Rain and low sun spoil the picture from a robot's camera head. A cover is wanted that shelters the cameras and carries two lamps.

- It goes over a tray 142 mm wide, reaching from 135 mm behind to 85 mm ahead of the datum. The tray's sides are 42 mm high. Its end walls are 112 mm high, and stepped down 2.3 mm over the outer 4.6 mm at each top corner.
- The tray has three M3 threads in each side, at −115, −35 and 45 mm, 32 mm above its underside.
- Two camera windows, 52 and 44 mm across, look forward from the tray's front. Their centres are 66 and 68 mm up. They must see upwards by 30° at least.
- The lamps are 67 mm wide, 81 mm long and up to 200 g each. They stand on top, side by side, 72 mm between centres, with M4 threads 35 and 73 mm behind their faces. Each has a 3 mm lead from behind.
- It comes off for service.
- Thirty a year.

A roof with two sides covers the tray, since the tray closes its own ends. So the hood is a U of 2.28 mm 5052, laser cut, folded twice and painted. It is 143 mm wide inside, 1 mm more than the tray, since an equal width would leave no room for paint or for the folds' tolerance. Six screws through the sides draw them in and hold it.

The sides hang down to 22 mm above the tray's underside, past the screws, so water drips off outside. The roof runs on 53 mm ahead of the windows as a brow. From the higher lens, 44 mm below it, the view upwards past its edge is about 40°; the lamps, 9 mm further out, cut that to about 37°. Sun lower than that still shines into the lenses from ahead. A longer brow could stop it down to 30°, but none can below that and leave the 30° view, so the head must be turned away from low sun. Whether that will do, or some of the 30° is given up for a longer brow, is for the lead engineer to decide. The sides slope back from the brow to the hem, which opens the view sideways and down.

The lamps' faces stand 9 mm ahead of the brow, so no roof lies in their beams. Their screws come from below through four holes, and two 10 mm holes with grommets let the leads down inside. The grommets are closed ones, pierced 2 mm wide so that they grip the 3 mm lead; open ones with a 5 mm bore would leave 1 mm all round it, and rain would drip through on the cameras. Each lead is drawn through before its plug is fitted.

The model, in build123d:

```python
"""Head hood. X runs forward from the datum; the tray's underside is z = 35."""

import math
from build123d import *

FWD, AFT, LEFT, RIGHT, UP, DOWN = (Vector(v) for v in ((1, 0, 0), (-1, 0, 0), (0, 1, 0), (0, -1, 0), (0, 0, 1), (0, 0, -1)))
BOTH = (1, -1)
SHEET = 2.28
CLEAR = {3: 3.4, 4: 4.5, 5: 5.5, 6: 6.6, 8: 9}
GROMMET_HOLE = 10  # for closed grommets, pierced to grip the leads
HEAD_FLOOR = 35
HEAD_SPAN = (-135, 85)
HEAD_Y = 71
HEAD_H = 112
HOOD_NOSE = 138
HOOD_HEM = 22
HOOD_PLAY = 0.5  # on each side of the tray, for paint and the folds' tolerance
HOOD_SCREWS = [(x, HEAD_FLOOR + 32) for x in (-115, -35, 45)]
LAMP_L = 72
LAMP_Y = 36
LAMP_SCREWS = (-64, -26)
LAMP_LEAD_X = HOOD_NOSE - LAMP_L - 22


def outline(corners, plane=Plane.XY):
    """A sketch through corners (x, y), or (x, y, radius) where they are rounded."""
    face = Face(Wire.make_polygon([c[:2] for c in corners]))
    for x, y, radius in (c for c in corners if len(c) > 2 and c[2]):
        face = face.fillet_2d(radius, [min(face.vertices(), key=lambda v: math.hypot(v.X - x, v.Y - y))])
    return plane * (face if face.normal_at().Z > 0 else -face)


def boss(diameter, length, way, *spots, mode=Mode.ADD):
    """Cylinders that stand on the spots and point along way."""
    add([Solid.make_cylinder(diameter / 2, length, Plane(spot, z_dir=way)) for spot in spots], mode=mode)


def drill(diameter, depth, way, *spots):
    """Holes whose mouths lie at the spots and face along way."""
    boss(diameter, depth, -way, *spots, mode=Mode.SUBTRACT)


def bent(corners, thickness, plane, radius=None):
    """The section of a bent sheet. Its outside runs anticlockwise through the corners."""
    radius, points = radius or thickness, [Vector(c) for c in corners]
    normals = [Vector(a.Y - b.Y, b.X - a.X).normalized() for a, b in zip(points, points[1:])]
    inside = [p + (m + n) * (thickness / (1 + m.dot(n))) for p, m, n in zip(points, normals[:1] + normals, normals + normals[-1:])]
    radii = [0, *[1] * (len(points) - 2), 0]
    return outline([(p.X, p.Y, k * (radius + thickness)) for p, k in zip(points, radii)] + [(p.X, p.Y, k * radius) for p, k in zip(inside, radii)][::-1], plane)


def channel(half, height, floor=0):
    """The corners of a U that opens upward; with a negative height, downward."""
    way = math.copysign(half, height)
    return [(-way, floor + height), (-way, floor), (way, floor), (way, floor + height)]


def at_y(y, points):
    return [(x, y, z) for x, z in points]


HOOD_TOP = HEAD_FLOOR + HEAD_H + SHEET

back, y, hem = HEAD_SPAN[0] - 4, HEAD_Y + HOOD_PLAY + SHEET, HEAD_FLOOR + HOOD_HEM
with BuildPart() as hood:
    extrude(bent(channel(y, hem - HOOD_TOP, HOOD_TOP), SHEET, Plane.YZ.offset(back)), HOOD_NOSE - back)
    extrude(outline([(back, hem, 2), (HEAD_SPAN[1] - 12, hem, 3), (HOOD_NOSE, HOOD_TOP - 30, 3), (HOOD_NOSE, HOOD_TOP), (back, HOOD_TOP)], Plane.XZ), y, both=True, mode=Mode.INTERSECT)
    for s in BOTH:
        drill(CLEAR[3], SHEET, LEFT * s, *at_y(s * y, HOOD_SCREWS))
        drill(CLEAR[4], SHEET, UP, *[(HOOD_NOSE + x, s * LAMP_Y, HOOD_TOP) for x in LAMP_SCREWS])
        drill(GROMMET_HOLE, SHEET, UP, (LAMP_LEAD_X, s * LAMP_Y, HOOD_TOP))

result = hood.part
```
